When the thumb's middle joint bends, this part makes the last joint follow. It connects two hardened 2 mm pins, 29.84 mm apart, in the thumb's middle plane.

At the first pin a bronze sleeve is pressed into your part and keeps it central. The sleeve has a 3.02 mm seat and a 3.5 mm shoulder; the shoulder's face is 0.95 mm from the middle plane. At the second pin your part turns directly on the steel.

A 3 mm joint pin crosses the same space. Its centre is 4.5 mm from the first pin, and at full bend it comes within 3.4 mm of the line between your two pins.

The pull is greatest with the thumb folded: 10 N on the tip, 24 mm from its joint, over a lever of 2.29 mm gives 105 N. Movement is slow, indoors, with a little grease. 200 a year.

A straight, flat bar does this job, since both pins lie in one plane. I cut it by laser from 1.9 mm stainless spring steel, which puts its face against the sleeve's shoulder, and ream both eyes in one jig to keep the 29.84 mm. The sheet is hard enough for an eye to run on the pin without a second bush.

The sleeved eye has a 3.0 mm bore and is 4.6 mm across. The running eye has a 2.03 mm bore and is 3.8 mm across. The weakest section is beside the sleeve. The pull puts 105 N / (2 x 0.8 x 1.9 mm) = 35 MPa on it. The press fit puts on far more: 0.02 mm on a 3.0 mm bore presses sleeve and eye together with about 186 MPa, which gives 186 x (4.6² + 3.0²) / (4.6² - 3.0²) = 460 MPa round the bore. Together that is about 500 MPa of tension round the bore. The sleeve also squeezes the same metal outward with 186 MPa, and yielding goes by the difference between tension and squeeze: 460 + 35 + 186 = 681 MPa. Type 301 sheet, rolled half hard, yields at about 760 MPa, so the eye holds, with about a tenth to spare; soft sheet would not do.

Room sets the bar's width. At full bend the crossing pin leaves 3.4 - 1.5 = 1.9 mm beside the centre line. A bar 2.4 mm wide takes 1.2 of that and passes with 0.7 mm to spare.

The part in build123d (millimetres):

```python
"""IP link."""

import cmath
import math
from functools import cache
from build123d import *

THUMB_L = 32
LINK_PIN = 2
RUNNING = 0.03
LEVER, THUMB_LEVER, TIP_LEVER = (cmath.rect(r, math.radians(a)) for r, a in ((6, 122), (7, 125), (5.1, 160)))
ANCHOR, THUMB_ANCHOR = (cmath.rect(4.5, math.radians(a)) for a in (68, 80))
LINK_T = 1.9
LINK_EYE_R = 1.9
LINK_W = 2.4
LINK_SLEEVE, SLEEVED_EYE_R = (3, 3.5), 2.3  # seat and shoulder
IP_LINK_L = round(abs(THUMB_L * 1j + TIP_LEVER - THUMB_ANCHOR), 2)


def patch(x0, x1, y0, y1, radius=0):
    """A rectangle between its edges."""
    with BuildSketch() as sketch:
        with Locations(((x0 + x1) / 2, (y0 + y1) / 2)):
            RectangleRounded(x1 - x0, y1 - y0, radius) if radius else Rectangle(x1 - x0, y1 - y0)
    return sketch.sketch


def flat_link(length):
    """The first eye takes a sleeve, which keeps the link in the middle of the finger."""
    with BuildPart() as link:
        with BuildSketch():
            add(patch(0, length, -LINK_W / 2, LINK_W / 2))
            for x, eye, bore in ((0, SLEEVED_EYE_R, LINK_SLEEVE[0]), (length, LINK_EYE_R, LINK_PIN + RUNNING)):
                with Locations((x, 0)):
                    Circle(eye)
                    Circle(bore / 2, mode=Mode.SUBTRACT)
        extrude(amount=LINK_T / 2, both=True)
    return link.part


@cache
def make_ip_link():
    return flat_link(IP_LINK_L)


result = make_ip_link()
```
